- 1,500 a year, to close the far end of a linear axis and support the tail of its drive screw.
- Datum: body's end face at x = 0, cap toward +x; machine bed at z = 0, not to be touched.
- Tail bearing 19 x 6 on y -4.5, z 22.5, from x -1 to 5. It must slide as the body warms by 30 K over 230 mm. Ø11 clip behind it; shaft ends at x 8.2.
- Body end: Ø32 counterbore, 3.5 deep, on that axis; 3.5 mm dowel hole at (29, 37); M4 threads, 15 deep, at (±28.5, 6.5), (28.5, 31) and (-22, 31). The bearing finds its own centre before tightening: 0.25 play a side.
- Cover strip's end with a 14.3 x 3.2 x 7.5 wedge on it, from z 42.4; M3 set screw from above at x 4, y 1.2.
- End stop with Ø3.1 stem at (-17.5, 47.4), pushed with up to 400 N, the drive's thrust.
- Radial load about 25 N.

The bearing's load is small; what matters is that the bearing can move and the cap can shift. The end stop's 400 N tilts the cap about its lower edge, and pulls on the upper screws with 400 x 46.9 / 30.5 = 615 N. Even one M4 alone would hold that, tightened to about 3 kN. The piece is milled from 6061-T6 bar in three set-ups, with spigot and bearing seat cut in the same one, and the M3 thread from above in the last.

The 19 mm seat runs 1.5 mm past the bearing. Aluminium outgrows the steel screw by 11e-6 x 230 x 30 = 0.08 mm, far less than that room. A 15 mm bore behind it clears the clip and leaves 2.8 mm beyond the shaft's tip. At 16 mm long, the cap keeps a closed 5 mm wall there.

The spigot is 31.5 mm in a 32 mm counterbore, which gives the play asked for. Counterbores 4.5 mm deep sink the M4 heads by 0.5 mm, and M4 x 25 screws reach 13.5 mm into the body.

A window 14.6 mm wide and 8 mm deep holds strip and wedge. The underside stays 0.5 mm above the bed.

The model, in FreeCAD:

```python
"""Rear cap."""

import FreeCAD as App
import Part
from FreeCAD import Vector
from math import asin, cos, hypot, radians, sin, sqrt, tan

PITCH = {1.4: 0.3, 2.5: 0.45, 3: 0.5, 4: 0.7, 5: 0.8}
CLEARANCE = {1.4: 1.5, 2.5: 2.9, 3: 3.4, 4: 4.5}
DRILL_POINT = 140
MOUTH = 0.3  # chamfer on small holes
LEAD_IN = 0.5  # chamfer on seat and spigot
TIGHT = 0.02
FORE = Vector(-1, 0, 0)
AFT = Vector(1, 0, 0)
UP = Vector(0, 0, 1)
WIDTH = 69
DRIVE_CAP_L, PROFILE_L, REAR_CAP_L = 21, 231, 16
PROFILE_END = DRIVE_CAP_L + PROFILE_L
AXIS_Y = -4.5
AXIS_Z = 22.5
PROFILE_H = 44
CAP_Z0, CAP_Z1 = 0.5, 50.5
CROWN_R, CROWN_RUN = 30, 13.5  # the cap's falling corner
EDGE_R, CROWN_EDGE_R = 0.6, 1.2
CAP_SCREW_Y, CAP_SCREW_INNER_Y, CAP_SCREW_LOW, CAP_SCREW_HIGH = 28.5, -22, 6.5, 31
CAP_SCREWS = [(CAP_SCREW_Y, CAP_SCREW_LOW), (-CAP_SCREW_Y, CAP_SCREW_LOW), (CAP_SCREW_Y, CAP_SCREW_HIGH), (CAP_SCREW_INNER_Y, CAP_SCREW_HIGH)]
CAP_CBORE_D = 8
REAR_CBORE = 4.5
CAP_PLAY, SPIGOT_SEAT, SPIGOT_L = 0.25, 32, 3
SPIGOT_D = SPIGOT_SEAT - 2 * CAP_PLAY
DOWEL_AT = (29, 37)
DOWEL_D = 3
DOWEL_DEPTH = 5.5
WINDOW_W, WINDOW_H, WINDOW_R, WINDOW_MOUTH = 14.6, 3.2, 1.3, 0.4
CLAMP_SCREW_X, CLAMP_SCREW_Y = 4, 1.2
WINDOW_DEPTH = 8
CLAMP_THREAD = 6
BUFFER_AT = (-17.5, 47.4)
BUFFER_HOLE = 3
BUFFER_DEPTH = 6
FLOATING = (6, 19, 6)  # bearing 626-2RS
FLOATING_X = PROFILE_END - 1
FLOAT_ROOM, CLIP_ROOM_D, CLIP_ROOM = 1.5, 15, 11
STRIP_T = 1.6
STRIP_Z = PROFILE_H - STRIP_T


def facing(shape, at, normal):
    """Puts a shape on a face: its z points out of the metal."""
    place = App.Placement(Vector(*at), App.Rotation(UP, normal))
    return shape.transformed(place.toMatrix())


def round_corners(solid, radius, corners):
    """Rounds the edges along x that pass through the corners (y, z)."""
    edges = [
        e for e in solid.Edges
        if any(hypot(e.CenterOfMass.y - y, e.CenterOfMass.z - z) < 0.01 for y, z in corners)
    ]
    return solid.makeFillet(radius, edges)


def turned(corners):
    """A round solid from its half section: corners are (diameter, place along the axis)."""
    points = [Vector(d / 2, 0, z) for d, z in corners]
    face = Part.Face(Part.makePolygon(points + points[:1]))
    return face.revolve(Vector(0, 0, 0), UP, 360)


def point_length(d):
    return d / 2 / tan(radians(DRILL_POINT / 2))


def hole(*steps, mouth=MOUTH, flat=False):
    """What drills and cutters take away below z = 0: steps of (diameter, depth), widest first."""
    corners, top = [(0, 0), (steps[0][0] + 2 * mouth, 0)][: 2 if mouth else 1], mouth
    for d, depth in steps:
        corners += [(d, -top), (d, -depth)]
        top = depth
    return turned([*corners, (0, -top - (0 if flat else point_length(steps[-1][0])))])


def tap_drill(size):
    return size - PITCH[size]


def drill_depth(size, thread):
    """How deep a blind thread is drilled."""
    return round(thread + 2.5 * PITCH[size], 1)


def tapped(size, thread, mouth=MOUTH):
    return hole((size, thread), (tap_drill(size), drill_depth(size, thread)), mouth=mouth)


def pilot_drill(d):
    return round(d - 0.2, 1)


def reamed(d, depth):
    return hole((d, depth), (pilot_drill(d), depth + LEAD_IN))


def cap_block(length):
    """The plain cap, whose top falls away to one side."""
    side = WIDTH / 2
    crown_y, crown_z = -side + CROWN_RUN, CAP_Z1 - CROWN_R
    half = asin(CROWN_RUN / CROWN_R) / 2
    start = Vector(0, crown_y, CAP_Z1)
    middle = Vector(0, crown_y - CROWN_R * sin(half), crown_z + CROWN_R * cos(half))
    edge = Vector(0, -side, crown_z + sqrt(CROWN_R**2 - CROWN_RUN**2))
    corners = [(-side, CAP_Z0), (side, CAP_Z0), (side, CAP_Z1)]

    sides = Part.makePolygon([edge, *[Vector(0, y, z) for y, z in corners], start])
    crown = Part.Arc(start, middle, edge).toShape()
    block = Part.Face(Part.Wire(sides.Edges + [crown])).extrude(Vector(length, 0, 0))
    block = round_corners(block, EDGE_R, corners)
    return round_corners(block, CROWN_EDGE_R, [(edge.y, edge.z)])


def window_cutter():
    y0, y1 = AXIS_Y - WINDOW_W / 2, AXIS_Y + WINDOW_W / 2
    z0, z1 = STRIP_Z, STRIP_Z + WINDOW_H
    box = Part.makeBox(WINDOW_DEPTH, WINDOW_W, WINDOW_H, Vector(0, y0, z0))
    return round_corners(box, WINDOW_R, [(y0, z0), (y1, z0), (y1, z1), (y0, z1)])


def cap_body(length, cbore):
    """The cap before its bearing seat is bored. Its face on the body is x = 0."""
    spigot = turned([(0, 0), (SPIGOT_D, 0), (SPIGOT_D, SPIGOT_L - LEAD_IN), (SPIGOT_D - 2 * LEAD_IN, SPIGOT_L), (0, SPIGOT_L)])
    cap = cap_block(length).fuse(facing(spigot, (0, AXIS_Y, AXIS_Z), FORE)).removeSplitter()

    screw = hole((CAP_CBORE_D, cbore), (CLEARANCE[4], length), mouth=0, flat=True)
    cap = cap.cut([facing(screw, (length, *at), AFT) for at in CAP_SCREWS])

    cap = cap.cut(window_cutter())
    rim = [
        e for e in cap.Edges
        if abs(e.CenterOfMass.x) < 0.01
        and abs(e.CenterOfMass.y - AXIS_Y) < WINDOW_W / 2 + 0.01
        and abs(e.CenterOfMass.z - STRIP_Z - WINDOW_H / 2) < WINDOW_H / 2 + 0.01
    ]
    cap = cap.makeChamfer(WINDOW_MOUTH, rim)

    cap = cap.cut(facing(tapped(3, CLAMP_THREAD, mouth=0), (CLAMP_SCREW_X, CLAMP_SCREW_Y, CAP_Z1), UP))
    cap = cap.cut(facing(hole((BUFFER_HOLE, BUFFER_DEPTH)), (0, *BUFFER_AT), FORE))
    return cap.cut(facing(reamed(DOWEL_D - TIGHT, DOWEL_DEPTH), (0, *DOWEL_AT), FORE))


FLOATING_SEAT = FLOATING_X + FLOATING[2] + FLOAT_ROOM - PROFILE_END + SPIGOT_L

seat = hole((FLOATING[1], FLOATING_SEAT), (CLIP_ROOM_D, SPIGOT_L + CLIP_ROOM), mouth=LEAD_IN, flat=True)
cap = cap_body(REAR_CAP_L, REAR_CBORE).cut(facing(seat, (-SPIGOT_L, AXIS_Y, AXIS_Z), FORE))

result = cap.removeSplitter()
Part.show(result)
```
